When an arbor press is loaded to 9.81 kN, the front flange of its column pulls up on the foot's deck with about 14 kN. The flange is 96 mm wide and 4.76 mm thick, and the deck is only 4.76 mm thick. Design the cross member under the deck that passes this pull to the foot's outer skirts and to two lengthwise stiffening walls. The skirts' inner faces are 122.5 mm apart, with a 5 mm radius where they meet the deck. The walls cross the member's line 10 to 17 mm either side of the centre. There is 47 mm from deck to bench, and the walls need at least 20 mm of it to run on beneath. 1,500 a year, welded in.

Between a stiffening wall and a skirt there is a span of about 45 mm. The flange's pull is 14 kN over 96 mm, or 146 N/mm. It acts on the 31 mm of the span next to the wall, and bends it with roughly 30 N m. A 30 mm wide strip of bare S235 deck would see about 265 MPa and yield.

A rib of S235 plate, 9.53 mm thick and 25 mm deep, brings that down to about 30 MPa. It also leaves 22 mm beneath for the walls. At twice the flange's thickness it reaches past both of the flange's faces.

It is a flat laser-cut piece, 121.5 mm long, which leaves 0.5 mm at each skirt for fitting. Its upper corners are rounded to 5 mm to nest in the channel's bends.

The part in CadQuery (millimetres):

```python
"""Rib."""

import cadquery as cq

SHEET = 4.76
PLATE = 9.53
BASE_W = 132
BEND_R = 5  # the tightest bend that this sheet takes
RIB_H = 25
FIT_UP = 0.5


def arch(width, height, radius):
    """Outline of the rib: a rectangle with round upper corners."""
    return (
        cq.Sketch()
        .push([(0, height / 2)])
        .rect(width, height)
        .reset()
        .vertices(">Y")
        .fillet(radius)
        .reset()
    )


# Lies under the flange and hands its pull to the stiffening walls and skirts
rib = (
    cq.Workplane("XY")
    .placeSketch(arch(BASE_W - 2 * (SHEET + FIT_UP), RIB_H, BEND_R))
    .extrude(PLATE)
)

result = rib
```
